Inside a small space rover, three circuit boards (5.2 mm thick in all), an 8 mm camera frame of PPSU and aluminium spacers are stacked on four posts, and an M2 screw at each end of a post clamps the stack between a base plate and an upper ring. The stack is 76.4 mm high from the plate's top face, and every piece in it has a 4.2 mm hole for the post. The lower screw reaches 5.2 mm up from the plate's top face; the upper one reaches 7.2 mm down from the top of the stack. Spring washers, each pressed down by 0.1 mm, hold about 200 N in each screw, and launch can add 90 N. The clamp has to last from -50 to 80 °C. We need eight a year.

The post is a tie rod in tension while the spacers are squeezed. If the two grew differently with heat, the clamp would change, so I use aluminium like the spacers: 6061-T6, turned from bar. The boards and the camera frame, 13.2 mm together, still grow and shrink more than the post, by about 33 millionths per degree. From 20 to -50 °C that makes 0.03 mm. The washer's 0.1 mm and about 0.05 mm of give in post and stack take it up, so the clamp loses about a fifth and keeps some 160 N, more than the launch's 90 N.

At 4 mm diameter it slides through the 4.2 mm holes and keeps the boards in line. It is 75.6 mm long, 0.8 mm less than the stack. The upper screw therefore pulls the ring onto the stack and not onto the post.

Both ends have M2 threads 7.8 mm deep in holes 1.5 mm deeper. The screws engage 5.2 mm below and 6.4 mm above, more than twice their diameter. Round the thread 9.4 mm² of metal is left, so 290 N makes 31 MPa. Chamfers of 0.3 mm lead the boards on.

The part in build123d (millimetres):

```python
"""Frame post. Of the spacers' metal, so that heat and cold change the clamp of the stack by no more than about a fifth."""

from build123d import *

DECK_T = 0.8
LUG_H = 5
RING_H = LUG_H
POST_D = 4
POST_TAP = 7.8
SHORT_SPACER = 12
LONG_SPACER = 19.6
BASE_Z, BASE_T = DECK_T + RING_H, 2
BASE_TOP = BASE_Z + BASE_T
BOARD_T, COMPUTER_T, FRAME_H = 1.6, 2, 8
POWER_Z = BASE_TOP + SHORT_SPACER
FRAME_Z = POWER_Z + BOARD_T + LONG_SPACER
RADIO_Z = FRAME_Z + FRAME_H + LONG_SPACER
COMPUTER_Z = RADIO_Z + BOARD_T + SHORT_SPACER
POST_L = COMPUTER_Z + COMPUTER_T - BASE_TOP - 0.8  # short of the stack, so that the screws clamp it
EDGE = 0.3  # lead-in chamfers
FLIP = Rot(180, 0, 0)

with BuildPart() as post:
    with BuildSketch():
        Circle(POST_D / 2)
    extrude(amount=POST_L)
    chamfer(post.edges().filter_by(GeomType.CIRCLE), EDGE)
    with Locations(Pos(0, 0, POST_L), FLIP):
        Hole(1, POST_TAP)  # M2
        Hole(0.8, POST_TAP + 1.5)

result = post.part
```
